Suction air in a dust-emptying dock passes from a bag box down through a deck to the motor. This part seals the joint between the two.

- The deck and the underside of the box are flat, and 3 mm apart once screwed together.
- Both have the same five air slots, which all lie within a circle 44.5 mm across. The seal is centred on it.
- The underside of the box ends in a straight edge 26.4 mm behind the circle's centre. The rearmost slot runs along this edge and reaches 20 mm behind the centre. The deck goes on beyond.
- Inside the joint the pressure can fall 20 kPa below the room's.
- The gap may vary by a few tenths of a millimetre, because both faces are large plastic mouldings.
- The seal must stay in place while the box is lowered on to it.
- The joint is opened only for repair.
- Quantity: 50,000 a year.

Two large mouldings never meet perfectly flat, so the seal has to make up for them without pushing them apart. Soft foam does that; its cells must be closed, since open ones would let air through. It is 4.5 mm thick when free and 3 mm when fitted, so it is squeezed by a third and still presses if the gap grows by a few tenths.

The ring is 50 mm inside and 66 mm outside, and its bore has one straight side, at the rear. The round part of the bore stays 2.7 mm clear of the slots, so the foam cannot bulge into the air stream. The 8 mm width gives it a broad footing on the deck against the suction that tries to draw it inward, and room for glue there before the box comes down.

The straight side is there because the box ends 26.4 mm behind the centre. A fully round bore would reach 25 mm, so only 1.4 mm of the foam's width would be pressed there, and a ring glued that much too far back would leave a leak. The straight side lies 21.5 mm behind the centre. That puts 4.9 mm of foam under the box and stays 1.5 mm clear of the rearmost slot. The ring must be glued with this side along that slot; turned any other way, it can leak at the rear again. The outside stays round.

A ring of one thickness is cut from sheet with a steel-rule die.

The model, in FreeCAD:

```python
"""Deck gasket."""

import math

import FreeCAD as App
import Part
from FreeCAD import Vector

Y_BORE = 21.5  # the bore's straight rear side; the rearmost slot ends at 20, the box above at 26.4

x_bore = math.sqrt(25**2 - Y_BORE**2)
left = Vector(-x_bore, Y_BORE, 0)
right = Vector(x_bore, Y_BORE, 0)
arc = Part.Arc(left, Vector(0, -25, 0), right).toShape()
rear = Part.LineSegment(right, left).toShape()
bore = Part.Face(Part.Wire([arc, rear])).extrude(Vector(0, 0, 4.5))

part = Part.makeCylinder(66 / 2, 4.5).cut(bore)

result = part
Part.show(result)
```
